Each wing of a robot bird swings on one of these. Zero is the hinge axis, with the wing folded.

- Shaft: 6 mm, with a flat to 5.5 mm for an M4 set screw; 16.4 mm is free along it.
- Drive: a rod's ball end, held by an M4 screw on the rear face, 22 mm from the axis, inward and 30 degrees up. It moves the wing up by 60 degrees.
- Wing: a pocket 12.6 mm wide, from 11.8 to 5.7 mm below the axis, ending 42.3 mm out. Two M4 screws come from below at 30 and 38 mm.
- Weather seal: a rubber frame 8.5 mm out, with an opening of 11.2 by 22.8 mm, to be kept closed at every angle.

In a storm 40 N pulls the wing outward, 101 mm below the axis and 77 mm to the rear. 120 a year.

The seal decides the shape. Only a round face fills the opening at every angle, so the body is a drum of 14.5 mm radius and 12 mm thick. It presses 0.4 mm into the rubber at each side. The arm leaves the drum low, so during the 60 degree swing it stays within the opening. The set screw hole points up and turns inward, never across a lip.

The arm is 5.8 mm thick. In the storm 40 N x 92 mm bends it. At a screw hole, with 8 mm of width left, that is 82 MPa, and the sideways bending adds about 23. 6061-T6 yields near 240.

Hub and lever bosses make it 16 mm long in all, so the ball is clamped on solid metal, clear of the drum. It is milled from block. Black anodising gives the rubber a hard, smooth face.

The model, in build123d:

```python
"""Rocker."""

import math
from build123d import *

UP = (Align.CENTER, Align.CENTER, Align.MIN)
LEVER = 22
LEVER_ANGLE = 150
BOSS_D = 8
ROCKER_BOSS = 2
ROCKER_HUB_D = 10
ROCKER_R, ROCKER_T, LEVER_TIP, ROCKER_FILLET = 14.5, 12, 5, 3
ARM_TOP, ARM_LOW, ARM_L, ARM_SCREWS = -6, -11.8, 42, (30, 38)  # the arm that carries the wing, from its hinge
HINGE_D = 6
ROCKER_HALF = ROCKER_T / 2 + ROCKER_BOSS
LEVER_Y, LEVER_Z = LEVER * math.cos(math.radians(LEVER_ANGLE)), LEVER * math.sin(math.radians(LEVER_ANGLE))


def facing(origin, z, x=None):
    return Location(Plane(origin, x_dir=x, z_dir=z))


def rocker_outline():
    with BuildSketch() as outline:
        Circle(ROCKER_R)
        with Locations((0, ARM_LOW)):
            Rectangle(ARM_L, ARM_TOP - ARM_LOW, align=(Align.MIN, Align.MIN))
        with Locations(Rot(0, 0, LEVER_ANGLE) * Pos(LEVER / 2, 0)):
            SlotCenterToCenter(LEVER, 2 * LEVER_TIP)
        fillet(outline.vertices().filter_by(lambda v: abs(math.hypot(v.X, v.Y) - ROCKER_R) < 0.01 and abs(v.Y) > 1), ROCKER_FILLET)
        chamfer(outline.vertices().group_by(Axis.X)[-1], 0.8)
    return outline.sketch


with BuildPart() as rocker:
    extrude(rocker_outline(), amount=ROCKER_T / 2, both=True)
    for boss, d, at in ((ROCKER_HUB_D, HINGE_D, (0, 0)), (BOSS_D, 4, (LEVER_Y, LEVER_Z))):
        with Locations(at):
            Cylinder(boss / 2, 2 * ROCKER_HALF)
            Hole(d / 2)
    with Locations(facing((0, 0, 0), (0, 1, 0))):  # the set screw turns away from the seal's lips
        Cylinder(2, ROCKER_R, align=UP, mode=Mode.SUBTRACT)
    with Locations(*[facing((x, ARM_TOP, 0), (0, 1, 0)) for x in ARM_SCREWS]):
        Hole(2, ARM_TOP - ARM_LOW)

result = rocker.part
```
